- Drive wheel hub for a 500 g robot, between a servo's output horn and a rubber tyre.
- Datum: the horn's outer face and axis.
- Horn: 21 mm diameter, 2 mm thick, with four 2.4 mm holes on a 15 mm circle. Screws can enter from behind it. Its centre screw has a head 5.6 mm wide and 2.4 mm high on the outer face, and must be reached with the wheel on.
- The servo's case begins 6.6 mm behind the datum.
- Tyre: 40 mm outside, 34 mm bore, 7 mm wide, its middle 1.2 mm in front of the datum. It is bonded on.
- The wheel turns in a slot 14 mm wide, centred on the tyre.
- Loads: 2 N of weight, 0.4 N m at stall, reversed often.
- The tyre must run true; only it may touch the floor.
- Yearly need: 40.

With 2 N on it, the hub needs little strength, so it is turned from ABS bar: light, quick to cut, and good for thread-forming screws.

A recess of 21.1 mm fits over the horn's rim and centres the wheel, so the screws don't have to. Four 2.2 mm tapping screws come through the horn into 1.7 mm holes. At stall each carries 0.4 / (4 × 0.0075) = 13 N. They bite into a web 5 mm thick, where a 6.5 mm screw ends 0.5 mm short of the front. A 7 mm bore lets the centre screw and its driver through.

The tyre sits in a groove 7.2 mm wide and 34.1 mm in diameter, which stretches it slightly. Flanges 1.4 mm thick keep it from rolling off sideways. They end at 37 mm, 1.5 mm below the tread. The hub is 10 mm wide, leaving 2 mm on each side in the slot and 2.8 mm to the servo's case. A shallow dish in front saves weight.

The part in build123d (millimetres):

```python
"""Wheel. z = 0 bears on the horn, whose rim centres the wheel."""

from build123d import *

UP = (Align.CENTER, Align.CENTER, Align.MIN)
DOWN = (Align.CENTER, Align.CENTER, Align.MAX)
SERVO_BACK = 26.7
SERVO_FRONT = 10
COLLAR_H = 1.6
SPLINE_H = 3.8
SPLINE_TOP = SERVO_FRONT + COLLAR_H + SPLINE_H
HORN_D = 21
HORN_PCD = 15
HORN_HOLES = 4
HORN_FACE = SPLINE_TOP + 1.2
SERVO_X = 87  # the backs of the servos
EAR_X = SERVO_X - SERVO_BACK
TYRE_T = 3
TRACK = 85
WHEEL_W, WHEEL_FLANGE_D, WHEEL_SEAT_D, WHEEL_GROOVE_W = 10, 37, 34.1, 7.2  # the tyre is cemented into the groove
WHEEL_WEB, WHEEL_DISH_D, WHEEL_BORE, WHEEL_HOLE = 5, 30, 7, 1.7  # the tapping screws bite into the web
WHEEL_PILOT_D = HORN_D + 0.1
WHEEL_EDGE = 0.4
WHEEL_MID = EAR_X - HORN_FACE - TRACK / 2  # tyre's middle from the horn's face

with BuildPart() as wheel:
    with Locations((0, 0, WHEEL_MID)):
        Cylinder(WHEEL_FLANGE_D / 2, WHEEL_W)
    Cylinder(WHEEL_PILOT_D / 2, WHEEL_W, align=DOWN, mode=Mode.SUBTRACT)
    with Locations((0, 0, WHEEL_WEB)):
        Cylinder(WHEEL_DISH_D / 2, WHEEL_W, align=UP, mode=Mode.SUBTRACT)
    rims = wheel.edges().filter_by(GeomType.CIRCLE).group_by(Axis.Z)
    chamfer(rims[0] + rims[-1], WHEEL_EDGE)
    with BuildSketch(Plane.XZ):
        with Locations((WHEEL_SEAT_D / 2, WHEEL_MID)):
            Rectangle(TYRE_T, WHEEL_GROOVE_W, align=(Align.MIN, Align.CENTER))
    revolve(axis=Axis.Z, mode=Mode.SUBTRACT)
    Hole(WHEEL_BORE / 2)
    with PolarLocations(HORN_PCD / 2, HORN_HOLES):
        Hole(WHEEL_HOLE / 2)

result = wheel.part
```
